Where a drone's leg meets its skid, two carbon tubes of 20 mm outside and 18 mm inside have to be joined at a right angle so that they can be taken apart again. From the crossing of their axes, with y along the skid and z up the leg, the skid runs through, the leg's end is at z 10.5, and the leg has a 3.1 mm cross hole along x at z 34; the ground is 14.5 mm from the skid's axis. A hard landing sends 118 N up into a leg that leans 15 degrees, with grit and wet grass around it, and the shop needs 300 a year.

Thin carbon tubes want an even grip, so the part wraps both and is slit along the plane of their two axes. Closing that one 1.2 mm slit clamps leg and skid together. Two M3 bolts do it, at y ±15.5 and z 14.5, in the corners where they miss both tubes. A third bolt goes through the leg's hole and keeps the leg from turning or pulling out.

It is milled from 6061-T6, with both 20.05 mm seats bored in the block and the slit sawn last. The barrel is 40 mm long and 24.4 mm across, a wall of 2.2 mm, and stays 2.3 mm off the ground. The neck reaches z 42.

The leg's end stands on a shoulder round a 16 mm hole. It carries 118 x cos 15° = 114 N over the tube's 60 mm², about 2 MPa, so the landing doesn't hang on friction.

The model, in build123d:

```python
"""Tee. Wraps the skid (y) and is slit from there up; two bolts close it on both tubes, and a third passes through the leg (z)."""

from build123d import *

CLEAR = {2: 2.4, 2.5: 2.9, 3: 3.4, 4: 4.5}
LEAD_IN = 0.4
LEG_D = 20
LEG_FOOT = 10.5
LEG_SEAT = 20.05
TEE_D, TEE_L, TEE_H, TEE_LIP, TEE_SLIT, TEE_BOSS_D, TEE_WEB = 24.4, 40, 42, (25.6, 3), 1.2, 7.6, 8
TEE_NECK_D, TEE_WAY_D, TEE_SPOT_D = 24.2, 16, 7
TEE_KEY_BOLT, TEE_KEY_GRIP, TEE_PINCH_BOLT, TEE_PINCH_GRIP = 34, 23, (15.5, 14.5), 20
DOWN = (Align.CENTER, Align.CENTER, Align.MAX)
UP = (Align.CENTER, Align.CENTER, Align.MIN)


def outline(points, plane=Plane.XY):
    with BuildSketch(plane) as shape:
        with BuildLine():
            Polyline(*points, close=True)
        make_face()
    return shape.sketch


def drilled(d, depth):
    Cylinder(d / 2, depth, align=DOWN, mode=Mode.SUBTRACT)


TEE_PINCH_BOLTS = [(k * TEE_PINCH_BOLT[0], TEE_PINCH_BOLT[1]) for k in (-1, 1)]
TEE_SHOULDER = TEE_PINCH_BOLT[1] + 2
TEE_WEB_OUTLINE = [(-TEE_L / 2, 0), (TEE_L / 2, 0), (TEE_L / 2, TEE_SHOULDER), (LEG_D / 2, TEE_KEY_BOLT), (-LEG_D / 2, TEE_KEY_BOLT), (-TEE_L / 2, TEE_SHOULDER)]


def tee_ledge_plan():
    """The seat of the two pinch bolts, which fills the corners between skid and leg."""
    with BuildSketch() as plan:
        Rectangle(2 * TEE_PINCH_BOLT[0] + TEE_BOSS_D, TEE_PINCH_BOLT[1] + TEE_BOSS_D / 2, align=(Align.CENTER, Align.MIN))
        fillet(plan.vertices().group_by(Axis.Y)[-1], TEE_BOSS_D / 2)
    return plan.sketch


with BuildPart() as tee:
    Cylinder(TEE_D / 2, TEE_L, rotation=(90, 0, 0))
    with Locations((0, 0, TEE_H)):
        Cylinder(TEE_NECK_D / 2, TEE_H, align=DOWN)
        Cylinder(TEE_LIP[0] / 2, TEE_LIP[1], align=DOWN)
    extrude(outline(TEE_WEB_OUTLINE, Plane.YZ), TEE_WEB / 2, both=True)
    extrude(Plane.YZ * tee_ledge_plan(), TEE_PINCH_GRIP / 2, both=True)
    with Locations(*[Plane((k * TEE_KEY_GRIP / 2, 0, TEE_KEY_BOLT), z_dir=(-k, 0, 0)) for k in (-1, 1)]):
        drilled(TEE_SPOT_D, TEE_WEB)
    with Locations(Plane.YZ), Locations((0, TEE_KEY_BOLT), *TEE_PINCH_BOLTS):
        Hole(CLEAR[3] / 2)
    Cylinder(LEG_SEAT / 2, TEE_L, rotation=(90, 0, 0), mode=Mode.SUBTRACT)
    with Locations((0, 0, LEG_FOOT)):
        Cylinder(LEG_SEAT / 2, TEE_H, align=UP, mode=Mode.SUBTRACT)
        Cylinder(TEE_WAY_D / 2, LEG_FOOT, align=DOWN, mode=Mode.SUBTRACT)
    with Locations((0, 0, TEE_H), Plane((0, TEE_L / 2, 0), z_dir=(0, 1, 0))):
        Cone(LEG_SEAT / 2, LEG_SEAT / 2 + LEAD_IN, LEAD_IN, align=DOWN, mode=Mode.SUBTRACT)
    Box(TEE_SLIT, TEE_L, TEE_H, align=UP, mode=Mode.SUBTRACT)

result = tee.part
```
